- Ties together the lower ends of the two moving uprights of a fork mast.
- Datum: z from the floor with the mast down; y from the mast's centre; x from the uprights' middle plane.
- The uprights are channels that open toward each other. Their webs are 12 mm thick, with inner faces at y = ±273; between the flanges there are 62 mm in x. They end at z = 84.
- The load carriage runs between the uprights and can enter only from below, before this part is in place. At its lowest it comes down to z = 118.
- Fixed chassis steel lies at z = 78.
- A 1,400 kg load 50 mm off centre, on carriage rollers 550 mm apart, spreads the uprights with 1.25 kN.
- Indoors. 200 a year.

Because the carriage goes in from below, the tie has to be fitted last and come out again for service. That rules out welding, so it is screwed on through the uprights' webs.

The force is small: 1.25 kN on a 45 x 25 mm section is about 1 MPa. The screws set the size. Two M10 at each end, 24 mm apart, keep an upright from turning on the bar's end, and 25 mm of height leaves 7.5 mm of steel above and below each thread. The 45 mm width leaves 8.5 mm to the flanges on both sides.

Flat bar in S355 comes in this section, so the part is sawn to 546 mm and tapped 24 mm deep in both ends. The sawn length sets the distance between the webs. It lies from z = 84 to 109, flush with the uprights' feet, 6 mm above the chassis and 9 mm under the carriage.

CAD program (build123d, mm):

```python
"""Inner foot bridge. The uprights' middle plane lies at x = 546 here; y and z are measured as in the brief."""

import math
from build123d import *

CUT = Mode.SUBTRACT
WAY = {"x": (1, 0, 0), "y": (0, 1, 0), "z": (0, 0, 1), "-x": (-1, 0, 0), "-y": (0, -1, 0), "-z": (0, 0, -1)}
SIDES = (-1, 1)


def across(axis, at):
    """The sketch plane square to an axis: (y, z) across x, (x, z) across y, (x, y) across z."""
    return {"x": Plane.YZ.offset(at), "y": Plane.XZ.offset(-at), "z": Plane.XY.offset(at)}[axis]


def grid(us, vs):
    return [(u, v) for u in us for v in vs]


def frame(u0, u1, v0, v1, r=0):
    return [(u0, v0, r), (u1, v0, r), (u1, v1, r), (u0, v1, r)]


def outline(corners):
    """A face through corners (u, v) or (u, v, radius)."""
    points, turns = [Vector(*c[:2]) for c in corners], []
    for k, p in enumerate(points):
        a, b = (points[k - 1] - p).normalized(), (points[(k + 1) % len(points)] - p).normalized()
        r, half = (*corners[k], 0)[2], math.radians(a.get_angle(b)) / 2
        run = r / math.tan(half)
        turns.append((p + a * run, p + (a + b).normalized() * (r / math.sin(half) - r), p + b * run) if r else (p, p, p))
    edges = []
    for (start, middle, end), following in zip(turns, turns[1:] + turns[:1]):
        if (end - start).length > 1e-6:
            edges.append(Edge.make_three_point_arc(start, middle, end))
        if (following[0] - end).length > 1e-6:
            edges.append(Edge.make_line(end, following[0]))
    return Face(Wire(edges))


def plate(axis, a, b, corners, mode=Mode.ADD):
    """Extrudes an outline along an axis from a to b."""
    extrude(across(axis, min(a, b)) * outline(corners), abs(b - a), dir=WAY[axis], mode=mode)


def block(x0, x1, y0, y1, z0, z1, r=0, mode=Mode.ADD):
    plate("z", z0, z1, frame(x0, x1, y0, y1, r), mode)


def pins(axis, a, b, d, centres=((0, 0),), mode=Mode.ADD):
    """Extrudes circles along an axis from a to b."""
    discs = [across(axis, min(a, b)) * Pos(*c) * Face(Wire.make_circle(d / 2)) for c in centres]
    extrude(discs, abs(b - a), dir=WAY[axis], mode=mode)


def holes(axis, a, b, d, centres=((0, 0),)):
    pins(axis, a, b, d, centres, CUT)


MAST_X = 546
MAST_WALL = 12
INNER_Y = 285
INNER_FOOT = 84
BRIDGE_T = 25
FOOT_BRIDGE_W, FOOT_BRIDGE_SCREWS = 45, grid((MAST_X - 12, MAST_X + 12), [INNER_FOOT + BRIDGE_T / 2])

end = INNER_Y - MAST_WALL
with BuildPart() as part:
    block(MAST_X - FOOT_BRIDGE_W / 2, MAST_X + FOOT_BRIDGE_W / 2, -end, end, INNER_FOOT, INNER_FOOT + BRIDGE_T)
    for s in SIDES:
        holes("y", s * end, s * (end - 24), 10, FOOT_BRIDGE_SCREWS)

result = part.part
```
